The belt drive of a robot's forearm axis lies open at the back of the elbow housing and needs a cover, 400 a year.

Datum: the forearm axis, and the housing's joint face at Y 0, rearward positive. +X points to the motor side, Z up. The motor's axis lies at X 115.7, Z -16. The housing's rim follows a circle of radius 88 round the forearm axis and one of 62 round the motor's, joined by tangents. M5 threads, 13 deep, lie at radius 79 round the forearm axis (75°, 135°, 195°, 255° from +X) and at radius 53 round the motor's (60°, -70°).

A 28.5 mm cable liner enters on the forearm axis and ends at Y 91, just outside the cover. Its grommet snaps into a 48 mm hole in a 5 mm wall. Leads loop inside up to about Y 25. Spatter, dust and spray; the cover comes off for service.

A deep shell with a curved outline suits a casting. At 400 a year sand casting in A356 fits, and the metal stands up to spatter.

The outline follows the housing's rim, with 1.5° of draft. The cover is 75 mm deep, so the liner's end stands 16 mm outside it, and the leads have ample room to loop. The end wall is 5 mm for the grommet, the sides about 5.5 mm.

Six bosses stand inside, 19 mm across at the outer end. Counterbores, 35 mm deep, bring the screw heads down to 40 mm from the joint. M5 x 50 screws then reach 10 mm into the housing and stay out of the way of knocks.

Only the joint face, the screw holes and the grommet's hole are machined. The flat joint takes a bead of sealant against spray.

The model, in CadQuery:

```python
"""Belt cover. Here the joint face lies at Y -25 and the forearm axis at X 0, Z 225."""

import math
import cadquery as cq

ELBOW_OFFSET = 225
STOCK = 3  # machining stock on castings
DRAFT = 1.5  # degrees
CLEAR = {3: 3.4, 4: 4.5, 5: 5.5, 6: 6.6, 8: 9, 10: 11, 12: 13.5, 16: 18}
COUNTERBORE = {3: 6.5, 4: 8, 5: 10, 6: 11, 8: 15, 10: 18, 12: 20}


def polar(r, angle, centre=(0, 0)):
    return centre[0] + r * math.cos(math.radians(angle)), centre[1] + r * math.sin(math.radians(angle))


J4_AT = (0, ELBOW_OFFSET)
BELT_FACE = -25
BELT_COVER_END = 50
J4_MOTOR_AT = (115.7, ELBOW_OFFSET - 16)  # belt 395-5M
BELT_SCREWS = [*(polar(79, a, J4_AT) for a in (75, 135, 195, 255)), *(polar(53, a, J4_MOTOR_AT) for a in (60, -70))]


def belt_shape(level, by=0):
    """The outline round barrel and motor lobe at a level in y, moved inward by a distance."""
    (x, z), big, small = J4_MOTOR_AT, 88, 62
    heading = math.degrees(math.atan2(z - J4_AT[1], x))
    spread = math.degrees(math.acos((big - small) / math.dist(J4_AT, J4_MOTOR_AT)))
    lobe = [polar(small - by, heading + spread * k / 2, J4_MOTOR_AT) for k in (-2, -1, 0, 1, 2)]
    barrel = [polar(big - by, heading + 180 + (180 - spread) * k / 2, J4_AT) for k in (-2, -1, 0, 1, 2)]
    return (
        cq.Workplane("XZ", origin=(0, level, 0))
        .moveTo(*lobe[0])
        .threePointArc(lobe[1], lobe[2])
        .threePointArc(lobe[3], lobe[4])
        .lineTo(*barrel[0])
        .threePointArc(barrel[1], barrel[2])
        .threePointArc(barrel[3], barrel[4])
        .close()
        .val()
    )


def drafted(by, parting, end, edge):
    """A body that is widest at the parting and leans in toward the end; edge breaks the rim of the end."""
    lean = (end - parting) * math.tan(math.radians(DRAFT))
    rows = [(parting, by), (end - edge, by + lean), (end, by + lean + edge)]
    return cq.Workplane(obj=cq.Solid.makeLoft([belt_shape(*row) for row in rows], True))


COVER_WALL = 5
GROMMET_HOLE = 48


def belt_cover_outside():
    flange = drafted(-2, BELT_FACE - STOCK, BELT_FACE + 14, edge=2)
    return flange.union(drafted(-0.5, BELT_FACE, BELT_COVER_END, edge=3))


def belt_cover_room():
    bosses = (
        cq.Workplane("XZ", origin=(0, BELT_COVER_END, 0))
        .pushPoints(BELT_SCREWS)
        .circle(19 / 2)
        .extrude(BELT_COVER_END - BELT_FACE + STOCK + 1, taper=DRAFT)
    )
    return drafted(COVER_WALL, BELT_FACE - STOCK, BELT_COVER_END - COVER_WALL, edge=3).cut(bosses)


part = belt_cover_outside().cut(belt_cover_room())

# joint face
part = part.cut(
    cq.Workplane("XZ", origin=(45, BELT_FACE, ELBOW_OFFSET)).rect(274, 184).extrude(STOCK + 1)
)

# cover screws and grommet hole, from the outer end
result = (
    part.copyWorkplane(cq.Workplane("XZ", origin=(0, BELT_COVER_END, 0)))
    .pushPoints(BELT_SCREWS)
    .circle(CLEAR[5] / 2)
    .cutBlind(BELT_COVER_END - BELT_FACE)
    .copyWorkplane(cq.Workplane("XZ", origin=(0, BELT_COVER_END, 0)))
    .pushPoints(BELT_SCREWS)
    .circle(COUNTERBORE[5] / 2)
    .cutBlind(BELT_COVER_END - BELT_FACE - 40)
    .copyWorkplane(cq.Workplane("XZ", origin=(0, BELT_COVER_END, 0)))
    .pushPoints([J4_AT])
    .circle(GROMMET_HOLE / 2)
    .cutBlind(COVER_WALL + 1)
)
```
